When a drone's arm is folded down for transport, something must stop it gently and keep it from swinging. Four arms on each aircraft need this: 1,200 a year.

Datum: the fold axis; x outward, y along the axis, z up.

- Mounting: a channel in an aluminium block, 26 mm wide (y ±13), with its back wall at x = −7.5. It is open outward and downward, from z = −9 to the block's lower edge at z = −31.
- The folded arm presents a flat keel 20 mm wide, centred on y = 0. At rest its face crosses x = 0.5 at z = −19 and x = −0.1 at z = −31.
- The arm may be dropped from level: 7 J.
- Once folded it should resist 4 N m before it swings out.
- Outdoor use, with rain and sunlight.

One piece has to do two jobs: stop the arm and grip it. EPDM stands rain and sunlight, and a pressed moulding gives pad and jaws together. The mould parts at the flat back, which is then glued to the channel.

The block is 26 mm wide, filling the channel, and 12 mm high, from z = −31 to −19. That centres it 25 mm below the axis. Its pad is 7.4 to 8 mm thick and leans 3°, so the keel lands on the whole face and not on an edge.

A jaw stands on each side. They are 19.4 mm apart, so a 20 mm keel squeezes each by 0.3 mm; their mouths are bevelled to guide it in. Holding 4 N m at 25 mm takes 160 N. I choose hard rubber, 90 Shore A, for that grip. The holding torque and the 7 J drop both need a test.

CAD program (OpenSCAD, mm):

```openscad
// Fold buffer. A pad square to the folded arm, and two jaws that grip its keel.

$fn = 96;

FORK_FLOOR = 7.5;
FOLD = 93;
HORN_LOW = -31;
CHANNEL_HALF = 13;
// 90 Shore A, 25 from the axis: it should take the 7 J of a dropped arm, and its jaws should hold the folded one with 4 N m; both are still to be tested
BUFFER_H = 12;
JAW_TIP = 4.5;
JAW_GRIP = 0.3;
JAW_LEAD = 1.5;
JAW_ROUND = 0.5;
SLEEVE_D = 39;
SLEEVE_END = 64;
KEEL_HALF = 10;
KEEL_WAIST = 1.5;

half = KEEL_HALF - JAW_GRIP;
lead_turn = atan2(JAW_LEAD, JAW_LEAD / 2);

// Points on an arc about c, counterclockwise from angle a to angle b.
function arc(c, r, a, b) =
    let (n = ceil($fn * (b - a) / 360))
    [for (i = [0:n]) c + r * [cos(a + (b - a) * i / n), sin(a + (b - a) * i / n)]];

// Points on the -y side, followed by their mirror images.
function both_flanks(points) =
    concat(points, [for (i = [len(points) - 1:-1:0]) [points[i][0], -points[i][1]]]);

module profile() {
    polygon(both_flanks(concat(
        [[-FORK_FLOOR, -CHANNEL_HALF]],
        arc([JAW_TIP - JAW_ROUND, -CHANNEL_HALF + JAW_ROUND], JAW_ROUND, -90, 0),
        arc([JAW_TIP - JAW_ROUND, -half - JAW_LEAD / 2 - JAW_ROUND * tan(lead_turn / 2)],
            JAW_ROUND, 0, lead_turn),
        // the lead runs on into the space of the keel
        [[JAW_TIP - 2 * JAW_LEAD, JAW_LEAD / 2 - half]]
    )));
}

difference() {
    translate([0, 0, HORN_LOW])
        linear_extrude(BUFFER_H)
            profile();

    // keel of the folded arm
    rotate([0, FOLD, 0])
        translate([-SLEEVE_END, -half, KEEL_WAIST])
            cube([2 * SLEEVE_END, 2 * half, SLEEVE_D]);
}
```
